- Job: the right-hand grip of a folding corkscrew, warm to hold and light.
- Datum: lever pivot; x to the handle's back, y to its head.
- Bed: a flat steel liner. Front edge through (-4.7, -13.5), (-3.4, -31.5) radius 4, (1.9, -37) radius 9, (1.9, -60) radius 160, (-3.4, -86). Back edge through (11.9, -13.5), (13.9, -21.5) radius 100, (14.4, -58.5) radius 120, (10, -86).
- Steel bolsters at y = -13.5 and y = -86, 2.8 mm thick, outer edges rounded 2.2 mm. Meet them flush.
- Pins: 2.5 mm at (0.2, -26.8), head 3.2 mm; 2 mm at (5.5, -21.4) and (4.7, -76), heads 2.6 mm. All have 90 degree cones.
- A folding lever passes 3.05 mm above the liner, down to y = -45.
- The hand presses with up to 150 N. Wine, water, daily rinsing.
- 100,000 a year.

The grip must be warm and light, yet survive rinsing. Plain wood would move with the water, so I use wood veneers pressed with phenolic resin, with the grain along the handle. The hand only presses it onto the steel, so strength isn't a concern.

At both ends the section matches the bolsters: 2.8 mm high with 2.2 mm rounds. In between, the rounds widen to 42 % of the width each, which makes an oval for the palm. A swell of 0.6 mm peaks near y = -65. At y = -45 it has reached only 0.2 mm, so the lever still passes.

The ends stop 0.15 mm short of the bolsters for glue. The pin seats are open cones, so the heads can sit low in the surface, most of all under the lever.

The scale is drilled, cut out and crowned on a router from thin board. The tightest inside curve is the 9 mm one at the front, which a normal cutter follows. It's glued to the liner, then buffed together with the handle.

CAD program (FreeCAD, mm):

```python
"""Right scale."""

import FreeCAD as App
import Part
from FreeCAD import Vector
from math import pi, sin, tan

HANDLE = [(-6.2, 8, 0), (-3.4, -31.5, 4), (1.9, -37, 9), (1.9, -60, 160), (-7.2, -104.8, 5),
          (3, -104.8, 6), (8.7, -94.5, 20), (14.4, -58.5, 120), (13.9, -21.5, 100), (6.6, 8, 0)]
HEAD_SEAM, TAIL_SEAM, GLUE_LINE = -13.5, -86, 0.15
EDGE_R = 2.2
SWELL, CROWN, SCALE_ROWS = 0.6, 0.42, 37  # the palm swell, and the share of the width that each round takes there
GAP, LINER_T, SIDE_T = 2.5, 1.2, 2.8  # the spacer as ground, a liner, and a bolster or scale
LINER_TOP = GAP / 2 + LINER_T
HANDLE_T = 2 * (LINER_TOP + SIDE_T)
UPPER_AT = (5.5, -21.4)
WORM_AT = (0.2, -26.8)
LOWER_AT = (4.7, -76)
PIVOT_D = 2.5
PIN_D = 2
PIN_PLAY = 0.1
WORM_PIN = (PIVOT_D, 3.2, 0.4, 0.8, HANDLE_T - 0.5)  # low enough for the folded lever to pass over
UPPER_PIN = (PIN_D, 2.6, 0.4, 1.2, HANDLE_T - 0.2)
LOWER_PIN = (*UPPER_PIN[:4], HANDLE_T + 0.4)
SCALE_PINS = [(WORM_AT, WORM_PIN), (UPPER_AT, UPPER_PIN), (LOWER_AT, LOWER_PIN)]


def outline(corners):
    """The face within the corners (x, y, radius), of which the first is sharp."""
    first = last = Vector(*corners[0][:2])
    edges = []
    for before, corner, after in zip(corners, corners[1:], corners[2:] + corners[:1]):
        point, radius = Vector(*corner[:2]), corner[2]
        if radius == 0:
            edges.append(Part.makeLine(last, point))
            last = point
            continue
        back = (Vector(*before[:2]) - point).normalize()
        ahead = (Vector(*after[:2]) - point).normalize()
        half = back.getAngle(ahead) / 2
        start = point + back * (radius / tan(half))
        middle = point + (back + ahead).normalize() * (radius / sin(half) - radius)
        end = point + ahead * (radius / tan(half))
        edges += [Part.makeLine(last, start), Part.Arc(start, middle, end).toShape()]
        last = end
    edges.append(Part.makeLine(last, first))
    return Part.Face(Part.Wire(edges))


def countersink(body, at, pin, above=0):
    """A pin's hole, and the seat for its head, from a place that lies so far above the head's rim."""
    down = Vector(0, 0, -1)
    seat_r = pin[1] / 2 + above
    hole = Part.makeCylinder((pin[0] + PIN_PLAY) / 2, at.z + 1, at, down)
    seat = Part.makeCone(seat_r, 0, seat_r, at, down)
    return body.cut(hole.fuse(seat))


def scale_body():
    """Flush with a bolster at each end, oval and swelling in between."""
    shape, wall = outline(HANDLE), SIDE_T - EDGE_R
    upright = App.Rotation(Vector(1, 0, 0), 90)
    sections = []
    for row in range(SCALE_ROWS):
        t = row / (SCALE_ROWS - 1)
        y = HEAD_SEAM - GLUE_LINE - t * (HEAD_SEAM - TAIL_SEAM - 2 * GLUE_LINE)
        span = Part.makeLine(Vector(-20, y, 0), Vector(20, y, 0)).common(shape).BoundBox
        x0, x1 = span.XMin, span.XMax
        wide = EDGE_R + (CROWN * (x1 - x0) - EDGE_R) * sin(pi * t)
        top = SIDE_T + SWELL * sin(pi * t * t) ** 2
        right = Part.Ellipse(Vector(x1 - wide, wall, 0), wide, top - wall)
        left = Part.Ellipse(Vector(x0 + wide, wall, 0), wide, top - wall)
        section = Part.Wire([
            Part.makeLine(Vector(x0, wall, 0), Vector(x0, 0, 0)),
            Part.makeLine(Vector(x0, 0, 0), Vector(x1, 0, 0)),
            Part.makeLine(Vector(x1, 0, 0), Vector(x1, wall, 0)),
            right.toShape(0, pi / 2),
            Part.makeLine(Vector(x1 - wide, top, 0), Vector(x0 + wide, top, 0)),
            left.toShape(pi / 2, pi),
        ])
        section.Placement = App.Placement(Vector(0, y, 0), upright)
        sections.append(section)
    return Part.makeLoft(sections, True, False, False, 8)


wood = scale_body()
for at, pin in SCALE_PINS:
    wood = countersink(wood, Vector(*at, SIDE_T + SWELL), pin, LINER_TOP + SIDE_T + SWELL - pin[-1] / 2)

result = wood
Part.show(result)
```
